- The cutting tool of a heavy trailed harrow: it rolls at 14° to 24° to the direction of travel, cuts soil and straw, and throws the slice sideways.
- Axle: 38 mm square with 3 mm corner radii; it must drive the disc.
- Held between two flat flanges of 130 mm diameter. Neighbouring discs stand 280 mm away.
- Bearing housings on the same axle are 140 mm in diameter and must stay above the soil at 160 mm depth, the deepest that the harrow works.
- Mean soil force about 0.9 kN. On a stone, one disc may carry 5.8 kN at its rim.
- Abrasive, wet and stony ground.
- 3,200 a year, plus spares.

The edge must resist wear and the body must spring back from stones, so this is 6 mm spring steel. The notched blank is laser-cut, hot-pressed, hardened in oil, tempered so that it doesn't shatter, and ground at the rim.

At 610 mm diameter, the housings stay 305 − 70 − 160 = 75 mm above the ground. The hollow is part of a 620 mm radius sphere, 76 mm deep, which lifts and turns the slice. Its centre stays flat over 140 mm, so the 130 mm flanges seat fully.

Ten round notches, about 42 mm deep, catch straw and hold it for cutting; their round roots avoid sharp corners in hard steel. Rim and notches are bevelled from the back to a 0.6 mm land.

The 39 mm square hole slides over the axle with 1 mm of play. Its corners are relieved with 8 mm circles, so they neither foul the axle nor start cracks in hardening.

CAD program (CadQuery, mm):

```python
"""Disc. 65Mn spring steel, hardened in oil and tempered."""

from math import asin, degrees, radians, sqrt, tan
import cadquery as cq

THICK = 20
DISC_D, DISC_T, DISH_R, FLAT_R = 610, 6, 620, 70  # a spherical dish with a flat seat
DISH_CENTRE = sqrt(DISH_R**2 - FLAT_R**2)
DISH = DISH_CENTRE - sqrt(DISH_R**2 - (DISC_D / 2) ** 2)
NOTCHES, NOTCH_R, NOTCH_AT = 10, 42, 300
EDGE_LAND, EDGE_SLOPE, NOTCH_SLOPE = 0.6, 50, 45
DISC_SQUARE, DISC_RELIEF = 39, 8


def turned(profile):
    """A profile of (radius, z) about the z axis."""
    return cq.Workplane("XZ").polyline(profile).close().revolve(360, (0, 0, 0), (0, 1, 0))


NOTCH_TILT = degrees(asin(NOTCH_AT / DISH_R))
NOTCH_EDGE = sqrt(DISH_R**2 - NOTCH_R**2) + EDGE_LAND  # from the dish's centre
NOTCH_TURNS = [(k + 0.5) * 360 / NOTCHES for k in range(NOTCHES)]


def dish_height(r, lift=0):
    """The disc's hollow face (lift 0) or its back (lift DISC_T) at a radius."""
    return sqrt((DISH_R + lift) ** 2 - r**2) - DISH_CENTRE


def square_hole():
    return (
        cq.Workplane("XY")
        .rect(DISC_SQUARE, DISC_SQUARE)
        .extrude(DISC_T)
        .union(
            cq.Workplane("XY")
            .rarray(DISC_SQUARE - 2, DISC_SQUARE - 2, 2, 2)
            .circle(DISC_RELIEF / 2)
            .extrude(DISC_T)
        )
    )


rim, hole, seat = DISC_D / 2, square_hole(), (FLAT_R * (1 + DISC_T / DISH_R), DISC_T)
back = NOTCH_EDGE + 2 * DISC_T
notch = turned([
    (0, NOTCH_EDGE - DISC_T),
    (NOTCH_R, NOTCH_EDGE - DISC_T),
    (NOTCH_R, NOTCH_EDGE),
    (NOTCH_R + 2 * DISC_T / tan(radians(NOTCH_SLOPE)), back),
    (0, back),
])
notch = notch.rotate((0, 0, 0), (0, 1, 0), NOTCH_TILT).translate((0, 0, -DISH_CENTRE))

disc = (
    cq.Workplane("XZ")
    .moveTo(FLAT_R, 0)
    .lineTo(0, 0)
    .lineTo(0, DISC_T)
    .lineTo(*seat)
    .radiusArc((rim, dish_height(rim, DISC_T)), DISH_R + DISC_T)
    .lineTo(rim, -DISH)
    .radiusArc((FLAT_R, 0), -DISH_R)
    .close()
    .revolve(360, (0, 0, 0), (0, 1, 0))
)

# cutting bevel
land = EDGE_LAND - DISH
disc = disc.cut(turned([
    (rim, land),
    (rim + THICK, land),
    (rim + THICK, land + 2 * THICK),
    (rim - 2 * THICK / tan(radians(EDGE_SLOPE)), land + 2 * THICK),
]))

# bevelled notches
for turn in NOTCH_TURNS:
    disc = disc.cut(notch.rotate((0, 0, 0), (0, 0, 1), turn))

result = disc.cut(hole)
```
